Job: the second gear of a small four-stage drive in a toy car, taking motion from the motor's pinion and passing it on at a lower level. Heights are from the lower thrust face; the upper one is at 17.4 mm.

It turns on a fixed steel pin, 5.0 mm at the lower face, narrowing by 0.6 degrees a side. The steel pinion has 10 teeth, module 0.8, shift +0.3, 21.6 mm away, from 8.2 to 18.2 mm, hobbed without taper. The driven PA6 wheel has 30 teeth, module 1.25, shift -0.3, 29.4 mm away, 39.3 mm across, from 0.4 to 8.4 mm; its teeth narrow upward by 0.6 degrees. Backlashes are 0.14 and 0.2 mm. Ratios are 4.4 and 30:17.

The case leaves 18.9 mm of radius. Up to 3,400 rpm, 0.18 N m, and 1.4 N m for 3 s. Greased. Yearly: 100,000.

The ratios give 44 teeth for the wheel and 17 for the pinion. I mould both in one piece of acetal, which runs well on greased steel and against PA6.

The wheel, 8 mm wide, lies at the top, clear above the driven wheel. Its teeth have no draft, because the hobbed pinion is straight and would otherwise touch at one end. The pinion's teeth taper by 0.6 degrees, against their partner's taper, so they meet across the whole face.

The hub is 17 mm long, which leaves 0.2 mm of float at each end. All of it bears: the bore is one cone that follows the pin with 0.2 mm of play on diameter.

Thick plastic would sink and pull the teeth out of shape. The wheel therefore has a 2 mm web with six ribs, and the pinion is cored to leave a 3.4 mm rim under its teeth. Three pads on the ribs take the gates, outside the thrust face.

The part in CadQuery (millimetres):

```python
"""Gear A, drawn upside down: the wheel's outer face is on z = 0 and the pinion above it. In the case that face is on top, 17.2 mm over the lower thrust face."""

import math
import cadquery as cq

WALL = 2
DRAFT = 1
FINE_DRAFT = 0.6  # teeth, journal, gear pins and the bores that run on them


class Mesh:
    def __init__(self, module, pinion, wheel, shift, face, backlash):
        self.module, self.pinion, self.wheel = module, pinion, wheel
        self.shift, self.face, self.backlash = shift, face, backlash


MESH_A = Mesh(0.8, 10, 44, 0.3, 8, 0.14)  # motor to gear A
MESH_B = Mesh(1.25, 17, 30, 0.3, 8, 0.2)  # gear A to gear B
PRESSURE_ANGLE = 20


def polar(radius, angle):
    return cq.Vector(radius * math.cos(math.radians(angle)), radius * math.sin(math.radians(angle)), 0)


def lean(height, draft=DRAFT):
    return height * math.tan(math.radians(draft))


SHELF_Z = 15  # the motor's seat, close under gear A
THRUST_H = 0.8
PIN_D, PIN_SEAT_Z, PIN_TOP_Z = 5, SHELF_Z + WALL + THRUST_H, 35.2
PIN_RUN = 0.2
END_PLAY = 0.2
ROOT_ROUND = 0.35  # height of a root's rounding, in modules
HUB_STEP, BORE_CHAMFER = 0.05, 0.25
POCKET_CORNER_R, POCKET_FLOOR_R = 1, 0.6
CORE_RIB, CORE_CORNER_R = 1.2, 0.5
GEAR_RIBS, GEAR_RIB = 6, 1.4
GATES, GATE_OFF, GATE_PAD_D = 3, 4, 3  # pads on every other rib, well outside the thrust face, take the gates; the stubs have 1.3 or more of free air
HUB, WEB, RIM, PINION_RIM = 1.6, 2, 2.2, 3.4


class Toothing:
    def __init__(self, module, count, shift, backlash):
        self.module, self.count, self.shift, self.backlash = module, count, shift, backlash


def pinion_of(mesh):
    return Toothing(mesh.module, mesh.pinion, mesh.shift, mesh.backlash / 2)


def wheel_of(mesh):
    return Toothing(mesh.module, mesh.wheel, -mesh.shift, mesh.backlash / 2)


def root_r(teeth):
    return teeth.module * (teeth.count / 2 - 1.25 + teeth.shift)


def tip_r(teeth):
    return teeth.module * (teeth.count / 2 + 1 + teeth.shift)


def tooth_outline(teeth, grow=0):
    """Involute teeth with round roots, the first on +x; grow moves the whole outline outward."""
    pressure = math.radians(PRESSURE_ANGLE)
    pitch_r = teeth.module * teeth.count / 2
    base_r = pitch_r * math.cos(pressure)
    thickness = teeth.module * (math.pi / 2 + 2 * teeth.shift * math.tan(pressure)) - teeth.backlash
    half_at_base = thickness / 2 / pitch_r + math.tan(pressure) - pressure + grow / base_r
    root, top = root_r(teeth) + grow, tip_r(teeth) + grow
    foot = max(base_r, root + ROOT_ROUND * teeth.module)
    first, last = (math.sqrt((r / base_r) ** 2 - 1) for r in (foot, top))
    rolls = [math.sqrt(first**2 + (last**2 - first**2) * k / 5) for k in range(6)]
    flank = [(base_r * math.hypot(1, roll), math.degrees(half_at_base - roll + math.atan(roll))) for roll in rolls]
    step = 360 / teeth.count
    rise = [polar(r, -angle) for r, angle in flank]
    fall = [polar(r, angle) for r, angle in reversed(flank)]
    tooth = [
        cq.Edge.makeSpline(rise),
        cq.Edge.makeThreePointArc(rise[-1], cq.Vector(top, 0, 0), fall[0]),
        cq.Edge.makeSpline(fall),
        cq.Edge.makeThreePointArc(fall[-1], polar(root, step / 2), polar(foot, step - flank[0][1])),
    ]
    edges = [edge.rotate(cq.Vector(0, 0, 0), cq.Vector(0, 0, 1), k * step) for k in range(teeth.count) for edge in tooth]
    return cq.Wire.assembleEdges(edges)


def toothed(teeth, low, high, full_at, draft=FINE_DRAFT):
    """A moulded ring of teeth that tapers upward, and has its nominal size at the height full_at."""
    outlines = [tooth_outline(teeth, lean(full_at - z, draft)).moved(cq.Location(cq.Vector(0, 0, z))) for z in (low, high)]
    return cq.Solid.makeLoft(outlines, True)


def sectors(inner_r, outer_r, count, web, corner):
    """The pockets between a hub, a rim and their ribs."""
    return (
        cq.Sketch()
        .circle(outer_r)
        .circle(inner_r, mode="s")
        .parray(outer_r, 0, 360, count)
        .rect(2 * outer_r, web, mode="s")
        .reset()
        .vertices()
        .fillet(corner)
        .reset()
    )


def gear_bore(length):
    """One cone from end to end, which follows the pin with even play."""
    wide_r = PIN_D / 2 - lean(END_PLAY + BORE_CHAMFER, FINE_DRAFT) + PIN_RUN / 2
    narrow_r = wide_r - lean(length - 2 * BORE_CHAMFER, FINE_DRAFT)
    side = [(wide_r + BORE_CHAMFER, length), (wide_r, length - BORE_CHAMFER), (narrow_r, BORE_CHAMFER), (narrow_r + BORE_CHAMFER, 0)]
    return cq.Workplane("XZ").polyline([(0, length), *side, (0, 0)]).close().revolve(360, (0, 0, 0), (0, 1, 0))


wheel_draft = 0

wheel, pinion, face = wheel_of(MESH_A), pinion_of(MESH_B), MESH_A.face
end = PIN_TOP_Z - PIN_SEAT_Z - 2 * END_PLAY
hub_r = (PIN_D + PIN_RUN) / 2 + HUB
rim_r, web_z = root_r(wheel) - RIM, (face - WEB) / 2

recess = (
    cq.Workplane("XY", origin=(0, 0, face))
    .circle(rim_r)
    .extrude(web_z + WEB - face, taper=DRAFT)
    .faces("<Z")
    .edges()
    .fillet(POCKET_FLOOR_R)
)
pockets = (
    cq.Workplane("XY")
    .placeSketch(sectors(hub_r, rim_r, GEAR_RIBS, GEAR_RIB, POCKET_CORNER_R))
    .extrude(web_z, taper=DRAFT)
    .faces(">Z")
    .edges()
    .fillet(POCKET_FLOOR_R)
)
cores = (
    cq.Workplane("XY", origin=(0, 0, end))
    .placeSketch(sectors(hub_r, root_r(pinion) - PINION_RIM, GEAR_RIBS, CORE_RIB, CORE_CORNER_R))
    .extrude(web_z + WEB + HUB_STEP - end, taper=FINE_DRAFT)
)
gate_pads = (
    cq.Workplane("XY", origin=(0, 0, web_z))
    .polarArray(hub_r + GATE_OFF, 0, 360, GATES)
    .circle(GATE_PAD_D / 2)
    .extrude(-web_z, taper=DRAFT)
)

result = (
    cq.Workplane(obj=toothed(wheel, 0, face, face / 2, wheel_draft))
    .cut(recess)
    .union(cq.Workplane(obj=toothed(pinion, web_z + WEB, end, end - MESH_B.face / 2)))
    .cut(pockets)
    .cut(cores)
    .union(gate_pads)
    .cut(gear_bore(end))
)
```
